Please design the mounting for a 10 kg choke. One stands on each side of the laminated core, two per choke, 12,800 a year. Origin: deck surface, middle of the core's side face.

The core is 150 mm wide and 60 mm thick between the side faces. It must be held from height 4 to 132. Holes of 6.6 mm run through it at ±62.5, heights 16.5 and 119.5. A 3 mm magnetic gap crosses it at 104 to 107, and nothing may bridge that gap magnetically.

The coil bulges out of the side face within ±49.7, from height 29 to 104. A terminal board in front of it starts at 27, and live terminals rise above it to 140 within ±20. The deck has M5 threads 17 mm out from the face, at ±62.

Transport shocks reach 3 g. It gets warm, about 100 °C.

The two supports clamp the core between them and stand on the deck. Ordinary steel beside the gap would carry flux round it, so I use stainless 304, 2 mm thick.

The shape is a U with a foot. Two uprights, 25 mm wide, cover the outer limbs to height 132. Between them the plate is cut away across 100 mm above height 26, clear of coil, board and terminals. A 26 mm foot has 5.5 mm holes over the deck's threads.

One side has two plain holes, the other two M5 threads in drawn collars, 3.7 mm long in all. Turned half round, the same part serves the opposite face: each frame's screws run through the core into the other's threads, without nuts.

At 3 g upward each of four foot screws takes about 75 N, which bends the foot to roughly 70 MPa. A 3 g shock across the plates is worse, as it tips the choke: 294 N at height 68, held over the 81 mm from the far frame's bend to the screws, puts about 125 N on each of two screws and roughly 115 MPa in the foot. Stainless 304 yields at about 210 MPa, so the foot holds. A progressive die pierces, forms the collars, taps and bends it in one run.

The part in CadQuery (millimetres):

```python
"""Choke frame. Two extruded collars are tapped M5 for the screws of the other frame.
Origin: on the deck, under the middle of the core; the core's side face lies at x = 30."""

import cadquery as cq

SHEET_T = 2
CLEAR = {3: 3.4, 4: 4.5, 5: 5.5, 6: 6.6, 8: 9, 12: 13}  # clearance holes by thread
SEAM = 1
CORE, STACK, CORE_GAP = 150, 60, 3  # EI 150
LIMB = CORE / 6
CORE_LIFT, CORE_BOLT_Y = 4, CORE / 2 - LIMB / 2
CORE_BOLT_Z = (CORE_LIFT + LIMB / 2, CORE_LIFT + 4.5 * LIMB + CORE_GAP)
CORE_BOLTS = [(y, z) for y in (-CORE_BOLT_Y, CORE_BOLT_Y) for z in CORE_BOLT_Z]
CHOKE_FOOT, CHOKE_SCREW, FRAME_COLLAR = 26, (47, 62), 1.7
LUG_HOLDER_LIP = (16, 2)
COIL_Z = CORE_LIFT + LIMB


def choke_frame():
    """Of non-magnetic steel, as it bridges the gap; open above, to pass the lugs."""
    top = CORE_BOLT_Z[1] + LIMB / 2
    back, front = STACK / 2, STACK / 2 + SHEET_T
    bend = 2 * SHEET_T  # outer radius
    sheet = (
        cq.Workplane("XZ")
        .moveTo(back, top)
        .lineTo(back, bend)
        .tangentArcPoint((back + bend, 0), relative=False)
        .lineTo(back + CHOKE_FOOT, 0)
        .lineTo(back + CHOKE_FOOT, SHEET_T)
        .lineTo(back + bend, SHEET_T)
        .tangentArcPoint((front, bend), relative=False)
        .lineTo(front, top)
        .close()
        .extrude(CORE / 2, both=True)
    )
    sill = COIL_Z - LUG_HOLDER_LIP[1] - SEAM
    opening = cq.Workplane("XY", origin=(back, 0, sill)).box(
        SHEET_T, 4 * LIMB, top - sill, centered=(False, True, False)
    )
    core_holes = (
        cq.Workplane("YZ", origin=(back, 0, 0))
        .pushPoints(CORE_BOLTS[:2])
        .circle(CLEAR[5] / 2)
        .extrude(SHEET_T)
    )
    foot_holes = (
        cq.Workplane("XY")
        .pushPoints([(CHOKE_SCREW[0], y) for y in (-CHOKE_SCREW[1], CHOKE_SCREW[1])])
        .circle(CLEAR[5] / 2)
        .extrude(SHEET_T)
    )
    return sheet.cut(opening).cut(core_holes).cut(foot_holes)


spots = cq.Workplane("YZ", origin=(STACK / 2, 0, 0)).pushPoints(CORE_BOLTS[2:])
collars = spots.circle((5 + SHEET_T) / 2).extrude(SHEET_T + FRAME_COLLAR)
bores = (
    cq.Workplane("YZ", origin=(STACK / 2, 0, 0))
    .pushPoints(CORE_BOLTS[2:])
    .circle(5 / 2)
    .extrude(SHEET_T + FRAME_COLLAR)
)

result = choke_frame().union(collars).cut(bores)
```
